- Roofs the chain and bearing bay beside a cable reel, and comes away together with the bay's side cover.
- x from the machine's middle, y from the chassis front, z from the path.
- Side cover: inner face at x 220.8. Its outline slopes from y 52, z 1108 up to y 226, z 1462, then runs level to y 592.4. Only below z 1337 does the cover reach y 596.
- The reel's flange turns with its face at x 58.5; screw heads on it reach x 62.2 and pass at the height of the cover's top edge. They turn up to 136 mm from the reel's axis at y 268, z 1332, and so cross the line of the slope too.
- Fixed parts inside: a frame plate with its front top corner at y 150, z 1285.
- At the rear, a lower guard's top lies at z 1336 and must stay put when the cover comes off sideways.
- The front cover is cut away above z 1078. Its face stands at y -95.7; behind it a drive chain runs at x 108, and passes y 37 at about z 960.
- Spray falls on it; a hand may rest on it.
- 40 a year.

Because the hood leaves with the side cover, I make it a folded strip that is welded to the cover's inner face. It is 1.2 mm 304, 154.8 mm wide, and reaches from the cover to x 66. That leaves 3.8 mm to the turning screw heads. They clear, but a fingertip over a bare inner edge could be caught: the gap to the flange is 7.5 mm, and the heads sweep through it. So an upright plate of the same sheet is welded on along that edge, at x 66 to 67.2. It stands 10 mm proud of the top and 12 mm of the slope, and reaches out to 160 mm from the reel's axis where the heads pass. They then turn 24 mm down the gap; ISO 13857 asks for 20 mm behind a slot of up to 8 mm. The plate's free edge is dressed smooth for the hand.

Two folds give three faces, and a third fold makes a gutter at the foot. The front one follows the cover's slope and carries on down to z 1078, level with the front cover's cut edge, so no gap shows from straight ahead. It passes the frame plate's corner by about 9 mm. The top is level at z 1462, 366.4 mm long. The rear face drops to z 1339, 3 mm above the lower guard, so the whole slides off sideways without catching. It stands at y 592.4, flush with the cover's edge, and is welded there. At y 596, in line with the cover's lower part, it would stand 2.4 mm behind that edge and couldn't be.

The folds run across the strip and stiffen only the ends of the top. Between them a bare inner edge would bend some 13 mm under a hand's 100 N (0.168 x 100 N x 154.8² / 31,600 N mm, for a long plate held along the cover). The upright plate and the 20 mm of sheet beside it make a rib of about 350 mm⁴, which bends some 1.5 mm (100 N x 366.4³ / (48 x 200,000 N/mm² x 350 mm⁴)).

Spray runs down the slope to the front, and from a plain foot it would drip behind the front cover, onto the chain. So the foot has a lip turned up 10 mm as a gutter, shut at its inner end by the upright plate and at its outer end by a tight weld to the side cover. The lip comes forward only to y 28, because the emergency stop's lead hangs 3 mm in front of it. I ask the side cover's designer for a 6 mm drain hole at y 37, z 1083; without it the gutter fills and spills over.

The gutter stops only that drip. Ahead of the foot the bay is open from above, some 120 mm as far as the front cover, so spray still falls on the turning chain and a hand can reach it. The hood can't close that gap, because the frame stands up in it to z 1112. Before the machine runs, the chain needs a fixed guard of its own there, over its top and both its sides, as the frame plate leaves its outer side open above z 885. I ask the chain drive's designer for it; the model doesn't have it yet.

CAD program (FreeCAD, mm):

```python
"""Hood."""

import math

import FreeCAD as App
import Part
from FreeCAD import Vector

PLATE_FRONT = -94.5
SHIELD_TOP = 1336
COVER_T, COVER_HALF, COVER_Z = 1.2, 222, (248, 1462)
COVER_Y = (PLATE_FRONT - COVER_T, 596)
LEDGE_Z, FACET_Y, FACET_FOOT_Z, HOOD_X = 1108, (52, 226), 1078, 66
REEL_Y, CABLE_Z, GUARD_R = 268, 1332, 160  # the reel's screw heads turn up to 136 from its axis
GUTTER = (8, 10)  # the lip's reach, forward and up from the foot; the upright plate stands out as far


def outline(*corners):
    """A polygon; a third number rounds that corner."""
    points = [Vector(HOOD_X, c[0], c[1]) for c in corners]
    stops = []
    for i, (c, p) in enumerate(zip(corners, points)):
        if len(c) == 3:
            a = (points[i - 1] - p).normalize()
            b = (points[(i + 1) % len(points)] - p).normalize()
            half = a.getAngle(b) / 2
            reach = c[2] / math.tan(half)
            middle = p + (a + b).normalize() * (c[2] / math.sin(half) - c[2])
            stops.append((p + a * reach, middle, p + b * reach))
        else:
            stops.append((p,))
    edges = []
    for stop, following in zip(stops, stops[1:] + stops[:1]):
        if len(stop) == 3:
            edges.append(Part.Arc(*stop).toShape())
        edges.append(Part.LineSegment(stop[-1], following[0]).toShape())
    return Part.Face(Part.Wire(edges))


def folded(t, *points):
    """The section of a sheet that lies to the left of the line through the points, bent at a radius of one thickness."""
    line = [Vector(0, *p) for p in points]
    ways = [(b - a).normalize() for a, b in zip(line, line[1:])]
    lefts = [Vector(0, -w.z, w.y) for w in ways]
    far = [p + (a + b) * (t / (1 + a.dot(b))) for p, a, b in zip(line, [lefts[0], *lefts], [*lefts, lefts[-1]])]
    turns = [a.cross(b).x > 0 for a, b in zip(ways, ways[1:])]
    near = [(p.y, p.z, 2 * t if left else t) for p, left in zip(line[1:], turns)]
    back = [(p.y, p.z, t if left else 2 * t) for p, left in zip(far[1:], turns)]
    return outline(points[0], *near, points[-1], (far[-1].y, far[-1].z), *back[::-1], (far[0].y, far[0].z))


top = COVER_Z[1]
foot = FACET_Y[0] - (LEDGE_Z - FACET_FOOT_Z) * (FACET_Y[1] - FACET_Y[0]) / (top - LEDGE_Z)
back = COVER_Y[1] - 3 * COVER_T  # the side cover's edge, above the lower guard
lap = COVER_T / 2  # the upright plate's root lies within the sheet

sheet = folded(COVER_T, (back, SHIELD_TOP + 3), (back, top), (FACET_Y[1], top), (foot, FACET_FOOT_Z),
               (foot - GUTTER[0], FACET_FOOT_Z + GUTTER[1]))
hood = sheet.extrude(Vector(COVER_HALF - COVER_T - HOOD_X, 0, 0))

# the upright plate: guards the gap to the reel, stiffens the edge and shuts the gutter
thickness = Vector(COVER_T, 0, 0)
plate = outline((foot - lap, FACET_FOOT_Z), (back, FACET_FOOT_Z), (back, top + GUTTER[1], 8),
                (FACET_Y[1] - GUTTER[0] - lap, top + GUTTER[1]),
                (foot - GUTTER[0] - lap, FACET_FOOT_Z + GUTTER[1])).extrude(thickness)
guard = Part.makeCylinder(GUARD_R, COVER_T, Vector(HOOD_X + COVER_T, REEL_Y, CABLE_Z), Vector(-1, 0, 0))
opening = outline((foot, FACET_FOOT_Z - lap), (back, FACET_FOOT_Z - lap), (back, top - lap),
                  (FACET_Y[1], top - lap)).extrude(thickness)
plate = plate.fuse(guard).removeSplitter().cut(opening)

result = hood.fuse(plate).removeSplitter()
Part.show(result)
```
